A hub motor's fixed axle lies in the open slot of a suspension arm, and this part closes the slot and clamps it. The axle is 15 mm thick with two flats 12 mm apart; its upper flat, 9 mm wide, stands 6 mm above the axle's centre, and the arm's top face 5.8 mm. The arm is 30 mm wide and has four M6 threads, 8 mm to each side of the centre and 16 mm before and behind it, each screw being tightened to 1.25 kN. The wheel is 46 mm wide, and its near face turns 22 mm to one side of the arm's middle. It pushes the axle up with as much as 220 N, and its motor twists the axle with up to 8 N m. Yearly need: 200, for dry indoor use.

The axle stands 0.2 mm proud of the arm, so a flat plate bears on it alone and clamps it. That makes this a laser-cut blank of mild steel, tumbled and zinc-plated, with no machining.

Twisting the flats with 8 N m gives 8,000/9 = 890 N at one edge. The wheel's load, 45 mm to the side, adds 220 × 60/30 = 440 N. Together that is 1.3 kN, against 5 kN of clamping.

The clamping sets the thickness. Two screws pull with 2.5 kN, 11.5 mm outside the edge of the flat: 28.8 N m on a section of 36 × 6 mm, or 133 MPa. At 4 mm it would be 299 MPa, above the steel's yield of 235.

The plate measures 36 × 52 mm, which leaves 10 mm from each hole's centre to the edges, and 4 mm to the wheel.

CAD program (CadQuery, mm):

```python
"""Axle cap."""

import cadquery as cq

SWING_W = 30
CAP_HOLES = (16, 32)
CAP_T = 6
CLEARANCE = {3: 3.4, 4: 4.5, 5: 5.5, 6: 6.6}


def grid(width, height, centre=(0, 0)):
    return [(centre[0] + i * width / 2, centre[1] + j * height / 2) for i in (-1, 1) for j in (-1, 1)]


cap = (
    cq.Workplane("XY")
    .rect(SWING_W + 6, 52)
    .extrude(CAP_T)
    .edges("|Z")
    .fillet(4)
    .faces(">Z")
    .workplane(origin=(0, 0, CAP_T))
    .pushPoints(grid(*CAP_HOLES))
    .hole(CLEARANCE[6])
)

result = cap
```
